At each corner of a moving deck, two straight skirts of 2 mm sheet end short of the rounded corner, and this part closes the gap between them; 400 are needed a year. Measured from the centre of the corner's arc and from the skirts' lower edge, their outer faces lie 80 mm out, they stop 4 mm before the arc begins, and each has two 4.5 mm holes for M4 screws, 12 mm before the arc and 17 and 67 mm up. The skirts have flanges that turn inwards with their undersides 77 mm up, and a deck panel with an 80 mm corner radius covers everything at 79 mm. The corner gets kicks and knocks from flight cases, and the screws must go in from outside with no access behind.

I make the corner from the same gauge as the skirts, 2 mm 5052, which rolls to this radius without cracking. A laser cuts the blank, a roll gives it a quarter turn, and black powder coat finishes it.

It goes behind the skirts, not between them. Its outer radius is 78 mm, so straight tabs 19 mm long lie flat against the skirts' inner faces. The curved face sits 2 mm back from the skirts.

Nobody can hold a nut behind it, so clinch nuts are pressed into the tabs, two on each side, in line with the skirts' holes. The curve is 79 mm high and meets the deck panel, which it helps to support. The tabs stop at 74 mm, because the skirts' flanges pass over them at 77 mm. That step starts 3 mm from the arc, 1 mm before the skirt's end.

CAD program (CadQuery, mm):

```python
"""Skirt corner."""

import cadquery as cq

CORNER_R = 80
DECK_TOP = 136
SKIN = 2
UNDER_SKIN = DECK_TOP - SKIN
SKIRT_Z = 55
SKIRT_T = 2
SKIRT_SHORT = 4
SKIRT_H = UNDER_SKIN - SKIRT_Z
SKIRT_TAB, SKIRT_TAB_H, SKIRT_SCREW, SKIRT_SCREW_ZS = 19, 74, 12, (17, 67)
CLINCH_HOLE = {4: 5.4, 5: 6.4}

SKIRT_R = CORNER_R - SKIRT_T


def make_skirt_corner():
    inner, notch = SKIRT_R - SKIRT_T, SKIRT_SHORT - 1
    piece = (
        cq.Workplane("XY")
        .moveTo(SKIRT_R, -SKIRT_TAB)
        .lineTo(SKIRT_R, 0)
        .tangentArcPoint((0, SKIRT_R), relative=False)
        .lineTo(-SKIRT_TAB, SKIRT_R)
        .lineTo(-SKIRT_TAB, inner)
        .lineTo(0, inner)
        .tangentArcPoint((inner, 0), relative=False)
        .lineTo(inner, -SKIRT_TAB)
        .close()
        .extrude(SKIRT_H)
    )
    notches = (
        cq.Workplane("XY", origin=(0, 0, SKIRT_TAB_H))
        .pushPoints([(SKIRT_R, -notch - SKIRT_TAB / 2), (-notch - SKIRT_TAB / 2, SKIRT_R)])
        .box(SKIRT_TAB, SKIRT_TAB, SKIRT_H, centered=(True, True, False))
    )
    piece = piece.cut(notches)  # the tabs pass under the skirts' flanges

    screws = [(-SKIRT_SCREW, z) for z in SKIRT_SCREW_ZS]
    side_holes = (
        cq.Workplane("YZ", origin=(inner, 0, 0))
        .pushPoints(screws)
        .circle(CLINCH_HOLE[4] / 2)
        .extrude(SKIRT_T)
    )
    end_holes = (
        cq.Workplane("XZ", origin=(0, SKIRT_R, 0))
        .pushPoints(screws)
        .circle(CLINCH_HOLE[4] / 2)
        .extrude(SKIRT_T)
    )
    return piece.cut(side_holes).cut(end_holes)


result = make_skirt_corner()
```
